- One length of a small catamaran's port float. It joins the lengths ahead and behind, and houses a box for two motor controllers.
- Datum: aft joint, centreline, deck level. The forward joint is 279 mm ahead.
- Hull half widths at 252, 223, 168, 100 and 0 mm below deck: 22, 60, 80, 87, 88 mm at the aft joint; 12, 54, 77, 85, 87 mm at the forward one. Fair lines between.
- Both neighbours are located by 4 x 12 mm pins on the centreline, 9 and 224 mm below deck, half in each side.
- The controller box is bonded in from above: body 112 x 58 mm with 16 mm corners, 36 mm deep, centred 65 mm ahead of the datum. Its 124 x 70 mm flange lies on the deck.
- Bending: 40 N m when the loaded boat is lifted by the float's ends.
- Must keep its buoyancy if the skin cracks. Lake and harbour water.
- One a year.

A single hull length a year can't pay for a mould, so it is printed in PLA, then sealed and painted. The walls are 2 mm. The two sides alone give 2 x 2 x 252² / 6 = 42,000 mm³, so 40 N m is about 1 MPa.

It prints standing on its aft end, which is a closed 2 mm bulkhead. The forward end stays open, so rigid foam can be poured in to keep the buoyancy. PLA softens near 60 °C and curing foam gets hotter, so it goes in 25 mm a pour and cools between pours, while the segment stands in cold water with a waxed plug in the pocket. Round the open forward end a 12 mm glue flange grows inward at 45 degrees, which prints without support. The pin bosses at that end, the pocket's forward wall and two small pads under the deck have nothing below them as they start, so they do need support.

The pin holes are 4.2 mm, 6.5 mm deep, in solid bosses. The pocket leaves 0.25 mm round the controller box for adhesive and has its own 2 mm wall, so the foam stays out. A keel rib and two side stringers, each 2 mm thick, stiffen the long panels.

CAD program (CadQuery, mm):

```python
"""Port controller segment.

Drawn with X forward, Y to port and Z up: the aft joint is at x = 41, the deck at z = 400.
The result is turned to stand as printed: forward is +Z, with the aft joint at z = 41, and the deck faces -X, at x = -400.
The two screw pads under the deck are drilled only in the starboard segment.
"""

import math
import cadquery as cq

DECK = 400
FLOAT_Y = 300
HULL_WALL = 2
WATERLINES = [
    (148, -400, 370, 22, 4.2, 3.4, 1.7),
    (158, -482, 460, 43, 4.6, 3.5, 1.65),
    (177, -540, 548, 60, 5.2, 3.6, 1.55),
    (202, -572, 612, 72, 6.0, 3.7, 1.48),
    (232, -590, 654, 80, 6.8, 3.8, 1.44),
    (265, -599, 675, 85, 7.5, 4.0, 1.46),
    (300, -603, 672, 87, 8.0, 4.5, 1.55),
    (335, -605, 653, 88, 8.3, 5.3, 1.7),
    (369, -605, 626, 88, 8.5, 6.3, 1.87),
    (400, -605, 598, 88, 8.5, 7.2, 2.0),
    (430, -605, 570, 88, 8.5, 7.8, 2.05),
]
DECK_EDGE = 3
SEAMS = [-610, -379, -160, 41, 320, 440, 680]  # six printed segments a float
SEAM_FLANGE = 12
SEAM_PIN_Z = (176, DECK - 9)
SEAM_PIN = (4, 12)
CONTROLLER_HATCH = (106, 124, 70, 36)  # x, length, width, depth
HATCH_RIM = 6
STOP_AT = (237, -301)
STOP_SCREW = (22, 19)


def block(x0, x1, y0, y1, z0, z1):
    return cq.Workplane(origin=(x0, y0, z0)).box(x1 - x0, y1 - y0, z1 - z0, centered=False)


def half_breadth(row, c):
    """c runs from -1 at the stern to 1 at the bow."""
    half, aft, fore, stem = row[3:]
    return half * (1 - c ** fore) ** (1 / stem) if c > 0 else half * math.sqrt(1 - (-c) ** aft)


def waterline(row, count=48):
    z, stern, bow = row[:3]
    turns = [2 * math.pi * (k / count + 0.25) for k in range(count)]
    points = [
        cq.Vector(
            (stern + bow) / 2 - (bow - stern) / 2 * math.cos(t),
            math.copysign(half_breadth(row, -math.cos(t)), math.sin(t)),
            z,
        )
        for t in turns
    ]
    return cq.Wire.assembleEdges([cq.Edge.makeSpline(points, periodic=True, parameters=list(range(count + 1)))])


def inner_waterlines():
    """The same lines, one wall further in."""
    rows = []
    for k, row in enumerate(WATERLINES):
        below, above = WATERLINES[max(k - 1, 0)], WATERLINES[min(k + 1, len(WATERLINES) - 1)]
        slopes = [(above[i] - below[i]) / (above[0] - below[0]) for i in (1, 2, 3)]
        lift = HULL_WALL * abs(slopes[2]) / math.hypot(1, slopes[2]) + 0.3 * (k == 0)
        sizes = [
            row[i + 1] + s * lift - way * (HULL_WALL * math.hypot(1, s) + tip)
            for i, (s, way, tip) in enumerate(zip(slopes, (-1, 1, 1), (1, 3, 0)))
        ]
        rows.append((row[0] + lift, *sizes, *row[4:]))
    return rows


def hull(rows, top):
    """Lofted through the waterlines and cut flat at the top."""
    loft = cq.Solid.makeLoft([waterline(row) for row in rows])
    return cq.Workplane(obj=loft).cut(block(-700, 700, -100, 100, top, DECK + 60))


def station(x, grow):
    """The hull's section at x as a polygon, grown or shrunk about its middle."""
    rows = [r for r in WATERLINES if r[1] < x < r[2] and r[0] <= DECK]
    side = [(half_breadth(r, (2 * x - r[1] - r[2]) / (r[2] - r[1])), r[0]) for r in rows]
    wide, middle = max(y for y, z in side), (side[0][1] + DECK) / 2
    side = [(y * (1 + grow / wide), middle + (z - middle) * (1 + grow / (DECK - middle))) for y, z in side]
    corners = side + [(-y, z) for y, z in side[::-1]]
    return cq.Wire.makePolygon([cq.Vector(x, y, z) for y, z in corners], close=True)


def hatch_pocket(hatch, more=0.0):
    x, length, width, depth = hatch
    grow = 2 * (more + 0.25 - HATCH_RIM)
    bottom = DECK - depth - 0.25 - more
    return (
        cq.Workplane(origin=(x, 0, bottom))
        .rect(length + grow, width + grow)
        .extrude(DECK + 1 - bottom)
        .edges("|Z")
        .fillet(16.25 + more)
    )


k = 3
x0, x1 = SEAMS[k:k + 2]

float_skin = hull(WATERLINES, DECK).faces(">Z").edges().fillet(DECK_EDGE)
float_room = hull(inner_waterlines(), DECK - HULL_WALL)

# What the segment leaves hollow, inside its walls, ribs, pockets and screw pads
# a shut bulkhead aft; forward, a glue flange that grows from the wall at 45 degrees
flange = cq.Solid.makeLoft([station(x1 - SEAM_FLANGE - 8, 8), station(x1, -SEAM_FLANGE)], True)
foam_room = block(x0 + HULL_WALL, x1 - SEAM_FLANGE - 8, -100, 100, 140, DECK + 10).union(cq.Workplane(obj=flange))

for x in (x0, x1):  # pin bosses
    foam_room = foam_room.cut(block(x - 9, x + 9, -7, 7, 140, SEAM_PIN_Z[0] + 7))
    foam_room = foam_room.cut(block(x - 9, x + 9, -7, 7, SEAM_PIN_Z[1] - 7, DECK))

# keel rib and two stringers
foam_room = foam_room.cut(block(x0, x1, -1, 1, 140, 172))
for y in (-100, 70):
    foam_room = foam_room.cut(block(x0, x1, y, y + 30, 319, 321))

screw_pads = (
    cq.Workplane(origin=(STOP_AT[0], STOP_AT[1] + FLOAT_Y, DECK - 13))
    .pushPoints([(s * STOP_SCREW[0], s * STOP_SCREW[1]) for s in (-1, 1)])
    .circle(6)
    .extrude(13)
)
foam_room = (
    foam_room
    .cut(hatch_pocket(CONTROLLER_HATCH, HULL_WALL))
    .cut(block(x0, x0 + 20, -20, 20, DECK - CONTROLLER_HATCH[3] - 2, DECK))
    .cut(screw_pads)
    .intersect(float_room)
)

segment = block(x0, x1, -95, 95, 142, DECK + 40).intersect(float_skin)
for x, way in ((x0, 1), (x1, -1)):
    pin_holes = (
        cq.Workplane("YZ", origin=(x, 0, 0))
        .pushPoints([(0, z) for z in SEAM_PIN_Z])
        .circle((SEAM_PIN[0] + 0.2) / 2)
        .extrude(way * (SEAM_PIN[1] / 2 + 0.5))
    )
    segment = segment.cut(pin_holes)
segment = segment.cut(hatch_pocket(CONTROLLER_HATCH)).cut(foam_room)

# printed standing on its bulkhead
result = segment.rotate((0, 0, 0), (0, 1, 0), -90)
```
